- Two of these carry a switch box on the side of an overhead duct and steer it as it is pushed on.
- Depths run from the box's back face toward the duct.
- Duct: 160 mm high over its rims; rims 12 mm deep.
- Phase contacts reach a depth of 49 mm, the earth contact 54 mm. The box must first hang with both clear of the duct, and be guided before they touch.
- Above and below the duct, a U-shaped clamp straddles the strap: 24 mm long in depth, sides 3 mm thick and 28 mm apart. Its M6 bolt lies at depth 26 mm and screws into a nut welded to the leg's outer face, over an 8 mm hole.
- The clamp wedges behind the rim and pushes on the strap at depth 38 mm. The bolt pulls outward with 1.7 kN.
- Weight: 128 N, possibly all on one strap.
- Indoors; 3,000 a year.

One folded strip can be guide, hanger and clamp seat together. I laser cut it from 4 mm S355, fold it and paint it with the box.

The legs stand 161 mm apart inside, 0.5 mm clear each side. The lower leg reaches 55 mm, past both contacts. The upper leg's hook has its inner face at 68 mm, so behind a 12 mm rim the duct's face lies at 56 mm, 2 mm beyond the earth contact, while a hand keeps the box square.

The strip is 34 mm wide. Notches leave 27 mm between the clamp's sides and end in shoulders at 38.2 mm. Beside the 8 mm bolt hole, 19 mm remains: the full weight gives 128 x 42 / 50.7 = 106 MPa.

The bolt is the harder load. At the fold, 1,700 x 24 / 90.7 = 450 MPa, above the 355 MPa yield, though short of a full plastic hinge. The leg may take a small set, so tightening must be tested.

The part in CadQuery (millimetres):

```python
"""Guide strap. The box's back face is z = 0, depths run toward -z, and y points up.
The upper leg ends in a hook, which carries the switch box with its contacts clear of the duct; notches in the legs guide the clamps."""

import cadquery as cq

PLATE = 3
STOUT = 4
DUCT = 160
GUIDE_W = 34
GUIDE_REACH = 55
HOOK_REACH = 72
GUIDE_SPAN = DUCT + 1
BOLT = 6
BOLT_Z = 26
CLAMP_W = 24

t = STOUT
inner = GUIDE_SPAN / 2
outer = inner + t
hook_end = inner + t / 2 - 17

# The bent strip, with inside radius t and outside radius 2 * t at each bend
strap = (
    cq.Workplane("YZ")
    .moveTo(-outer, -GUIDE_REACH)
    .lineTo(-outer, -2 * t)
    .tangentArcPoint((2 * t, 2 * t))
    .lineTo(outer - 2 * t, 0)
    .tangentArcPoint((2 * t, -2 * t))
    .lineTo(outer, 2 * t - HOOK_REACH)
    .tangentArcPoint((-2 * t, -2 * t))
    .lineTo(hook_end, -HOOK_REACH)
    .lineTo(hook_end, t - HOOK_REACH)
    .lineTo(inner - t, t - HOOK_REACH)
    .tangentArcPoint((t, t))
    .lineTo(inner, -2 * t)
    .tangentArcPoint((-t, t))
    .lineTo(t - inner, -t)
    .tangentArcPoint((-t, -t))
    .lineTo(-inner, -GUIDE_REACH)
    .close()
    .extrude(GUIDE_W / 2, both=True)
)

# Clamp notches in both edges of the legs
near, far = CLAMP_W / 2 + 0.5 - BOLT_Z, -CLAMP_W / 2 - 0.2 - BOLT_Z
notches = (
    cq.Workplane("XZ")
    .pushPoints([(k * GUIDE_W / 2, (near + far) / 2) for k in (-1, 1)])
    .rect(2 * (PLATE + 0.5), near - far)
    .extrude(DUCT, both=True)
)

# Bolt holes through both legs
bolts = (
    cq.Workplane("XZ")
    .moveTo(0, -BOLT_Z)
    .circle((BOLT + 2) / 2)
    .extrude(DUCT, both=True)
)

result = strap.cut(notches).cut(bolts)
```
